At the front of a servo motor, a removable cover holds a 35 × 52 × 7 mm lip seal round the shaft and keeps machine oil out. It seats on the floor of a 104 mm recess, 10 mm deep to the rim of the mounting register, with three M6 threads 9.5 mm deep on an 85 mm circle; behind the floor a 63 mm bore opens, with a step of 68.2 mm by 1.55 mm deep round its mouth for a 2 mm O-ring, and the shaft thickens to 40 mm from 7 mm behind the floor. The space in front is open, the cover must draw off over the 35 mm shaft for a new seal, it carries no bearing load, and 3,000 a year are wanted.

Seal and shaft must share an axis, so the 52 mm seal seat and the 103.94 mm outside are turned in one chucking, from thick 6061 tube. The plate is 9 mm thick. That sinks all but 1 mm of the M6 heads in 15 mm counterbores, 6.5 mm deep, which also take sealing washers and leave 2.5 mm of metal under them.

A 60 mm boss stands 4 mm forward, and the seat runs 7.3 mm deep from its end, to a shoulder with a 44 mm bore. At the back a 62.6 mm spigot, 3 mm long, carries the O-ring. The plate squeezes the ring endways, so there is no radial grip to fight when the cover is drawn off. The boss blends into the face with a 2.5 mm radius, just clear of the counterbores.

The part in CadQuery (millimetres):

```python
"""Seal cover. z runs into the motor from the plate's front face.

RECESS_FLOOR and COVER_AT are distances behind the motor's mounting face, which lies 3 mm behind the register's rim.
"""

import cadquery as cq

RECESS_D, RECESS_FLOOR = 104, 7
COVER_AT, COVER_PLAY = -2, 0.06
COVER_T = RECESS_FLOOR - COVER_AT
BOSS_D, BOSS_H, BOSS_BLEND = 60, 4, 2.5
SEAL, SEAL_SEAT = (35, 52, 7), 7.3  # DIN 3760 A: shaft, outside, width
COVER_BORE, COVER_SPIGOT_D, COVER_SPIGOT_L = 44, 62.6, 3  # the spigot carries a face O-ring, so that the cover draws off freely
COVER_CIRCLE = 85
COVER_HOLE = 6.6
COUNTERBORE_D, COUNTERBORE_DEPTH, COUNTERBORE_EDGE = 15, 6.5, 0.5

COVER_R = (RECESS_D - COVER_PLAY) / 2
COVER_END = COVER_T + COVER_SPIGOT_L

cover = (
    cq.Workplane("XZ")
    # boss and plate
    .moveTo(BOSS_D / 2 - 0.3, -BOSS_H)
    .lineTo(BOSS_D / 2, -BOSS_H + 0.3)
    .lineTo(BOSS_D / 2, -BOSS_BLEND)
    .tangentArcPoint((BOSS_D / 2 + BOSS_BLEND, 0), relative=False)
    .lineTo(COVER_R - 0.3, 0)
    .lineTo(COVER_R, 0.3)
    .lineTo(COVER_R, COVER_T - 0.8)
    .lineTo(COVER_R - 0.8, COVER_T)
    # spigot
    .lineTo(COVER_SPIGOT_D / 2, COVER_T)
    .lineTo(COVER_SPIGOT_D / 2, COVER_END - 0.6)
    .lineTo(COVER_SPIGOT_D / 2 - 0.6, COVER_END)
    # bore and seal seat
    .lineTo(COVER_BORE / 2, COVER_END)
    .lineTo(COVER_BORE / 2, SEAL_SEAT - BOSS_H)
    .lineTo(SEAL[1] / 2, SEAL_SEAT - BOSS_H)
    .lineTo(SEAL[1] / 2, -BOSS_H + 0.4)
    .lineTo(SEAL[1] / 2 + 0.4, -BOSS_H)
    .close()
    .revolve(360, (0, 0, 0), (0, 1, 0))
)

# counterbored screw holes, sunk from the plate's front face
screw_places = cq.Workplane("XY").polarArray(COVER_CIRCLE / 2, 90, 360, 3)
cover = (
    cover
    .cut(screw_places.circle(COVER_HOLE / 2).extrude(COVER_T))
    .cut(
        cq.Workplane("XY")
        .polarArray(COVER_CIRCLE / 2, 90, 360, 3)
        .circle(COUNTERBORE_D / 2)
        .extrude(COUNTERBORE_DEPTH)
    )
)
cover = (
    cover.edges("%CIRCLE")
    .filter(lambda e: abs(e.radius() - COUNTERBORE_D / 2) < 1e-4 and abs(e.Center().z) < 1e-4)
    .chamfer(COUNTERBORE_EDGE)
)

result = cover
```
